Under one deck window of a wafer machine stand live electrical units. A removable tray there catches wafer shards and small spills; a spill may run off at the tray's corners.

The datum is the top of the slide's floor, under the window's middle; x runs to the right.
- Window above: 170 mm along x by 100 mm, its grille's underside at z = 35.
- Slide: side walls at y = ±61.5, end wall at x = 95.5, open to the left. Two screw heads, 9.5 mm across, stand 2.75 mm in from the wall at y = 61.5, at x = -83 and 57, z = 12.
- Way out to the left: over a bar whose upper left edge is at x = -181, z = -4, then under a rail whose lower right edge is at x = -285.5, z = -4. The tray may be tipped by at most 7°.
- Wiped with alcohol and water.
- 20 a year.

The way out decides the depth. Between the bar's edge and the rail's edge lie 104.5 mm, at the same height. Tipped by 6.7°, the tray has 104.5 x sin 6.7° = 12.2 mm to slip through, so its rim is 12 mm high.

In plan it is 190 x 116 mm, which overlaps the window by 10 mm at each end and 8 mm at each side. Centred under the window, it has 3.5 mm of play to the slide's plain side wall, 61.5 - 2.75 - 58 = 0.75 mm to the screw heads on the other, and 0.5 mm to the end wall.

It is laser cut from 1.5 mm stainless 304, with four flanges folded up. The corners stay open, each ending in a 2.5 mm round relief. Welding them would make the tray tight, but the brief lets a spill leave there. Nothing fastens it: it rests on the slide and is drawn out by hand.

The model, in OpenSCAD:

```openscad
// Front drip tray.

$fn = 96;

SHEET = 1.5;
SEAM = 0.5;
SHORT_WINDOW = 170;
WINDOW_W = 100;
DRAWER = [SHORT_WINDOW + 20, WINDOW_W + 16, 12];
eps = 0.01;

module pad(w, h, z0, z1) {
    translate([-w / 2, -h / 2, z0]) cube([w, h, z1 - z0]);
}

// Upright U-shaped area with bottom corners of radius r, centred 2 * SHEET in from the outer faces.
module trough(span, r, top) {
    x = span - 2 * SHEET;
    hull() {
        for (side = [-1, 1])
            translate([side * x, 2 * SHEET]) circle(r);
        translate([-x - r, 2 * SHEET]) square([2 * (x + r), top - 2 * SHEET]);
    }
}

// Sheet with a flange up at each end, bent to an inside radius of one thickness.
module folded(span, depth, run) {
    linear_extrude(2 * run, center = true)
        difference() {
            trough(span, 2 * SHEET, depth);
            trough(span, SHEET, depth + eps);
        }
}

// A sheet on z = 0 with four flanges folded up; each open corner ends in a round relief.
module tray(w, h, depth) {
    x = w / 2 - 3 * SHEET;
    y = h / 2 - 3 * SHEET;

    difference() {
        union() {
            rotate([90, 0, 0]) folded(w / 2, depth, y);
            rotate([90, 0, 90]) folded(h / 2, depth, x);
        }
        for (cx = [-x, x], cy = [-y, y])
            translate([cx, cy, -eps]) cylinder(d = 2.5, h = SHEET + 2 * eps);
    }
    for (side = [-1, 1]) {
        translate([0, side * (h - SHEET) / 2, 0])
            pad(w - 2 * (SHEET + SEAM), SHEET, 3 * SHEET, depth);
        translate([side * (w - SHEET) / 2, 0, 0])
            pad(SHEET, h - 2 * (SHEET + SEAM), 3 * SHEET, depth);
    }
}

tray(DRAWER[0], DRAWER[1], DRAWER[2]);
```
